- Top cover of a robot's charging dock. It hides a beacon board whose infrared LEDs shine forward through it.
- Datum: the dock's upright axis at floor level, y rearward.
- Dock body below: round tower, radius 44.2 mm at the floor, leaning in 4.2° all round. Its top edge is at z = 66 in front and 86.5 behind, stepping up between y = -22 and -11 with 11 mm radii. Short lips inside the edge locate the cover.
- Four 2.6 mm screws come up from below through the body's deck at z = 86.5, at x = ±22.5, y = 3 and x = ±13, y = 22.
- Beacon board: 36 x 28 mm, underside at z = 91, centred at y = 4, with a hood up to z = 101.5 and leads looping up to about z = 105.
- Whole dock at most 125 mm high.
- Indoors, 50,000 a year.

The beams must leave through the cover while the board stays out of sight. Black infrared-passing polycarbonate does both, so no separate window is needed. It is injection moulded in a polished tool.

The sides carry on the body's 4.2° lean, which serves as generous draft. The bottom edge follows the stepped seam, and the mould parts along it, so no slide is needed. Above z = 102.5 the sides turn in to a smaller crown, set 2.5 mm to the rear. The top is at 112.5 mm, which clears the leads under a 2 mm roof.

Four posts hang from the roof to z = 86.5 and stand on the body's deck. They are 5.2 mm across at the tip, with pilot holes for the screws from below, so the cover shows none. The holes are 2.3 mm across at the middle of the thread, and their 0.6° draft makes that 2.37 mm at the mouth and 2.25 mm at the screws' ends, 6 mm up. Holes 0.25 mm tighter, 2.12 mm at the mouth and 1.99 mm at the screws' ends, can crack polycarbonate posts.

The gate is at the rear, just above the seam, away from the beams.

CAD program (build123d, mm):

```python
"""Dock head."""

import functools
from math import radians, tan
from build123d import *

DRAFT, FINE_DRAFT = 1.0, 0.6
BOSS_D = 4.2
PILOT_D = 1.7
RIB = 1.2
RIB_ROOT = RIB / 2  # radius at the root of a collar or boss; walls meet with half their thickness
DOCK_R = 44.2
DOCK_TAPER = 4.2
DOCK_H = 112.5
DOCK_WALL = 2.0
BROW_Z, CROWN_R, CROWN_SHIFT = 102.5, 29.5, 2.5
SEAM_LOW, SEAM_HIGH, SEAM_STEP, SEAM_R = 66, 86.5, (-22, -11), 11
PILLARS = [(-22.5, 3), (22.5, 3), (-13, 22), (13, 22)]
HEAD_POST_D = 5.2
DOCK_PILOT_D = 2.3
UP = (Align.CENTER, Align.CENTER, Align.MIN)
FAR = 60


def lean(height, draft=DRAFT):
    return abs(height) * tan(radians(draft))


def post(x, y, tip, root, d=BOSS_D, draft=FINE_DRAFT, on=Plane.XY, mode=Mode.ADD):
    """A drafted round post, d across at its free end."""
    with Locations(on.location * Plane((x, y, root), z_dir=(0, 0, tip - root)).location):
        Cone(d / 2 + lean(tip - root, draft), d / 2, abs(tip - root), align=UP, mode=mode)


def pilot(x, y, mouth, end, d=PILOT_D, on=Plane.XY, mode=Mode.SUBTRACT):
    """The drafted hole of a thread-forming screw, d across at the middle of the thread."""
    post(x, y, end, mouth, d - 2 * lean(abs(end - mouth) - 1.5 * d, FINE_DRAFT), on=on, mode=mode)


def at_height(edges, z):
    """The edges that lie level at z."""
    return edges.filter_by(lambda edge: all(abs((edge @ t).Z - z) < 0.001 for t in (0, 0.4, 1)))


def dock_r(z):
    return DOCK_R - lean(z, DOCK_TAPER)


def below_dock_seam(drop=0.0, mode=Mode.INTERSECT):
    """All that lies under the stepped seam between body and head."""
    low, high, shift = SEAM_LOW - drop, SEAM_HIGH - drop, 0.6 * drop
    with BuildSketch(Plane.YZ) as side:
        with BuildLine():
            step = FilletPolyline((-2 * FAR, low), (SEAM_STEP[0] + shift, low), (SEAM_STEP[1] + shift, high), (2 * FAR, high), radius=SEAM_R)
            Polyline((2 * FAR, high), (2 * FAR, -FAR), (-2 * FAR, -FAR), (-2 * FAR, low))
        make_face()
    extrude(side.sketch, 2 * FAR, both=True, mode=mode)


@functools.cache
def head_skin(inset=0.0):
    brow, low = BROW_Z - 0.3 * inset, SEAM_LOW - 5
    with BuildPart() as skin:
        post(0, 0, brow, low, 2 * (dock_r(brow) - inset), DOCK_TAPER)
        with BuildSketch(Plane.XY.offset(brow)):
            Circle(dock_r(brow) - inset)
        with BuildSketch(Plane.XY.offset(DOCK_H - inset)):
            with Locations((0, CROWN_SHIFT)):
                Circle(CROWN_R - 0.5 * inset)
        loft(ruled=True)
    return skin.part


ceiling = DOCK_H - DOCK_WALL
with BuildPart() as head:
    add(head_skin())
    fillet(head.edges().group_by(Axis.Z)[-1], 1.2)
    add(head_skin(DOCK_WALL), mode=Mode.SUBTRACT)
    fillet(head.edges(Select.LAST).filter_by_position(Axis.Z, BROW_Z - DOCK_WALL, ceiling).filter_by(GeomType.CIRCLE), DOCK_WALL / 2)
    below_dock_seam(mode=Mode.SUBTRACT)
    for x, y in PILLARS:
        post(x, y, SEAM_HIGH, DOCK_H - 1, HEAD_POST_D)
        fillet(at_height(head.edges(Select.NEW), ceiling), RIB_ROOT)
        pilot(x, y, SEAM_HIGH, ceiling - 2.5, DOCK_PILOT_D)

result = head.part
```
